- The last piece of a six-axis robot, to which users bolt their grippers.
- Front: ISO 9409-1-50-4-M6, that is four M6 on a Ø50 circle, a Ø31.5 H7 recess, and a Ø6 H7 pin hole on the same circle at 45° to the screws.
- Back: a housing Ø85 with a flat face and a central Ø26 bore through its 6 mm floor. Four M5 screws come from inside it, on a Ø40 circle, in line with the pin hole.
- The tool face must lie 23 mm in front of the housing's face.
- Load: 20 kg with the gripper; up to 130 N m of bending at a hard stop, and 63 N m of twist.
- Grippers are changed often. Dust and splashes must stay out of the arm.
- Yearly number: 100.

Everything here is round and needs true faces, so it is turned from 6061-T6 bar, then drilled, tapped and reamed.

The outside is Ø63. A spigot of Ø25.96, 4 mm long, centres the flange in the housing. The recess is blind, 6 mm deep, so the flange itself shuts the arm's end and needs no extra cover.

The M6 threads are 15 mm long, two and a half diameters, because they are used again and again. The M5 threads at the back are 11.5 mm long. At 130 N m the most loaded of these screws pulls about 1.4 kN, or 100 MPa. Pin hole and M5 hole overlap in plan, so their depths are kept apart: 7 mm from the front and 14.4 from the back leave 1.6 mm of metal in the 23 mm.

The part in CadQuery (millimetres):

```python
"""Tool flange. Its recess is blind, so it shuts the arm's end. z points toward the gripper; the housing's face lies at z = 43, and the tool face at z = 66."""

import cadquery as cq

HAND = 121
SEAM_6 = 55
GAP = 1  # between two links
FIT = 0.04
TOOL_HOUSING_L = 42
TOOL_FLANGE = dict(d=63, recess=31.5, screws=(6, 4, 50), pin=6, fixing=(5, 4, 40), pilot=26)  # ISO 9409-1-50-4-M6
PITCH = {5: 0.8, 6: 1}


def tap_drill(thread):
    return round(thread - PITCH[thread] + 0.001, 1)


def tapped(m, length):
    """Threads stand at the major diameter; a blind one has its core hole below it."""
    depth = length + 2 * PITCH[m]
    core = tap_drill(m) / 2
    return (
        cq.Workplane("XZ")
        .polyline([(0, 0), (m / 2, 0), (m / 2, -length), (core, -length), (core, -depth), (0, -depth - 0.6 * core)])
        .close()
        .revolve(360, (0, 0, 0), (0, 1, 0))
        .val()
    )


TOOL_Z = HAND - SEAM_6
TOOL_SPLIT = GAP + TOOL_HOUSING_L

f = TOOL_FLANGE  # ISO 9409-1-50-4-M6
tool_face = cq.Plane(origin=(0, 0, TOOL_Z), xDir=(1, 0, 0), normal=(0, 0, 1))
housing_face = cq.Plane(origin=(0, 0, TOOL_SPLIT), xDir=(1, 0, 0), normal=(0, 0, -1))

pilot = (
    cq.Workplane(housing_face)
    .circle((f["pilot"] - FIT) / 2)
    .extrude(4)
    .faces("<Z").edges().chamfer(0.5)
)
recess = cq.Workplane(tool_face).circle(f["recess"] / 2).extrude(-6)

flange = (
    cq.Workplane("XY", origin=(0, 0, TOOL_SPLIT))
    .circle(f["d"] / 2)
    .extrude(TOOL_Z - TOOL_SPLIT)
    .faces("<Z").edges().chamfer(0.5)
    .faces(">Z").edges().chamfer(1)
    .cut(recess)
    .faces(">Z").edges(cq.selectors.RadiusNthSelector(0)).chamfer(0.5)
    .union(pilot)
)

screw_d, screw_count, screw_circle = f["screws"]
screw = tapped(screw_d, 15)
screws = (
    cq.Workplane(tool_face)
    .polarArray(screw_circle / 2, 0, 360, screw_count)
    .eachpoint(lambda loc: screw.moved(loc), True)
)
pin = (
    cq.Workplane(tool_face)
    .polarArray(screw_circle / 2, 45, 360, 1)
    .circle(f["pin"] / 2)
    .extrude(-7)
)
fixing_d, fixing_count, fixing_circle = f["fixing"]
fixing = tapped(fixing_d, 11.5)
fixings = (
    cq.Workplane(housing_face)
    .polarArray(fixing_circle / 2, 45, 360, fixing_count)
    .eachpoint(lambda loc: fixing.moved(loc), True)
)

result = flange.cut(screws).cut(pin).cut(fixings)
```
